Please design the bearing stand for a trailing arm that carries a small caster under a parcel robot.

It stands on a flat 6.35 mm aluminium plate, which can be drilled to suit; take that plate's top as datum. The arm is 30 mm wide. It turns 2° each way on a 6 mm pin whose axis lies 37.8 mm above the plate. The pin runs in two flanged polymer bushes, 8 mm outside and 6 mm long with 1 mm flanges. The flanges face the arm and leave it 0.3 mm of play on each side.

The caster's wheel touches the floor 115 mm behind the pin. When it scrubs round in a turn it can push sideways with 47 N. The caster swivels. The arm must keep pointing straight back, or it rubs on the two 8 mm spring guides that pass through its 10.5 mm holes, 100 mm behind the pin and 52 mm to each side. The place is dry and dusty. One per robot, 2,000 a year.

Two bush seats in line above a flat foot make a U of folded sheet: S235, 3.42 mm thick, cut by laser and bent twice. The 8 mm seats are reamed together after bending, so the bends' scatter doesn't tilt the pin.

The cheeks stand 32.6 mm apart inside: the arm, two flanges and the play. They are 42 mm long at the foot and narrow towards the pin. A 47 N side push, taken by one cheek, gives 47 × 31 = 1,450 Nmm above the bend; over 42 × 3.42² / 6 = 82 mm³ that is 18 MPa.

Twist matters more. The same push 115 mm behind the pin turns the foot with 5.4 Nm. Two M5 screws only 12 mm apart hold it down, so two 4 mm dowels 30 mm apart take the twist, 180 N each, and keep the arm straight.

Zinc plating keeps rust off.

The part in FreeCAD (millimetres):

```python
"""Pivot clevis."""

import math

import FreeCAD as App
import Part
from FreeCAD import Vector

STRIP = 3.42
THICK = 9.53
CLEAR = {3: 3.4, 4: 4.5, 5: 5.5, 6: 6.6}
BASE_TOP = 22
DOWEL_D = 4
PIN_D = 6
BUSH_WALL = 1
HINGE_PLAY = 0.3
CASTER_X = 185
CASTER_H = 55
SWING_L = 100
SWING_W = 30
PIVOT = (SWING_L - CASTER_X, 0, CASTER_H + THICK / 2)
CLEVIS_T, CLEVIS_L, CLEVIS_KNEE, CLEVIS_NOSE_R = STRIP, 42, 16, 10
CLEVIS_W = SWING_W + 2 * (HINGE_PLAY + BUSH_WALL + CLEVIS_T)
CLEVIS_SCREWS, CLEVIS_DOWELS = [(0, 6), (0, -6)], [(0, 15), (0, -15)]


def bend(t, y0, y1):
    """A square bend with an inside radius of one thickness; its outer corner lies on the y axis."""
    c = 2 * t
    outer = c - 2 * t * math.sqrt(0.5)
    inner = c - t * math.sqrt(0.5)
    edges = [
        Part.Arc(Vector(0, y0, c), Vector(outer, y0, outer), Vector(c, y0, 0)).toShape(),
        Part.LineSegment(Vector(c, y0, 0), Vector(c, y0, t)).toShape(),
        Part.Arc(Vector(c, y0, t), Vector(inner, y0, inner), Vector(t, y0, c)).toShape(),
        Part.LineSegment(Vector(t, y0, c), Vector(0, y0, c)).toShape(),
    ]
    return Part.Face(Part.Wire(edges)).extrude(Vector(0, y1 - y0, 0))


CLEVIS_EYE = (0, PIVOT[2] - BASE_TOP)


def clevis_cheek():
    """One cheek of the swing arm's clevis, from its bend upward."""
    top = CLEVIS_EYE[1] + CLEVIS_NOSE_R
    half = [(CLEVIS_L / 2, 2 * CLEVIS_T), (CLEVIS_L / 2, CLEVIS_KNEE), (CLEVIS_NOSE_R - 2, top)]
    outline = half + [(-y, z) for y, z in reversed(half)]
    points = [Vector(-CLEVIS_W / 2, y, z) for y, z in outline]
    cheek = Part.Face(Part.makePolygon(points + points[:1])).extrude(Vector(CLEVIS_T, 0, 0))
    corners = [e for e in cheek.Edges
               if abs(e.CenterOfMass.z - top) < 0.01 and abs(e.CenterOfMass.y) > 1]
    return cheek.makeFillet(CLEVIS_NOSE_R - 2, corners)


corner = bend(CLEVIS_T, -CLEVIS_L / 2, CLEVIS_L / 2)
cheek = clevis_cheek()
sides = [
    corner.translated(Vector(-CLEVIS_W / 2, 0, 0)),
    corner.mirror(Vector(0, 0, 0), Vector(1, 0, 0)).translated(Vector(CLEVIS_W / 2, 0, 0)),
    cheek,
    cheek.mirror(Vector(0, 0, 0), Vector(1, 0, 0)),
]

floor_w = CLEVIS_W - 4 * CLEVIS_T
floor = Part.makeBox(floor_w, CLEVIS_L, CLEVIS_T, Vector(-floor_w / 2, -CLEVIS_L / 2, 0))
clevis = floor.multiFuse(sides).removeSplitter()

holes = [Part.makeCylinder(CLEAR[5] / 2, CLEVIS_T + 2, Vector(x, y, -1)) for x, y in CLEVIS_SCREWS]
holes += [Part.makeCylinder(DOWEL_D / 2, CLEVIS_T + 2, Vector(x, y, -1)) for x, y in CLEVIS_DOWELS]
# 8 H7, reamed in line
holes.append(Part.makeCylinder(PIN_D / 2 + BUSH_WALL, CLEVIS_W + 2,
                               Vector(-CLEVIS_W / 2 - 1, *CLEVIS_EYE), Vector(1, 0, 0)))

result = clevis.cut(holes)
Part.show(result)
```
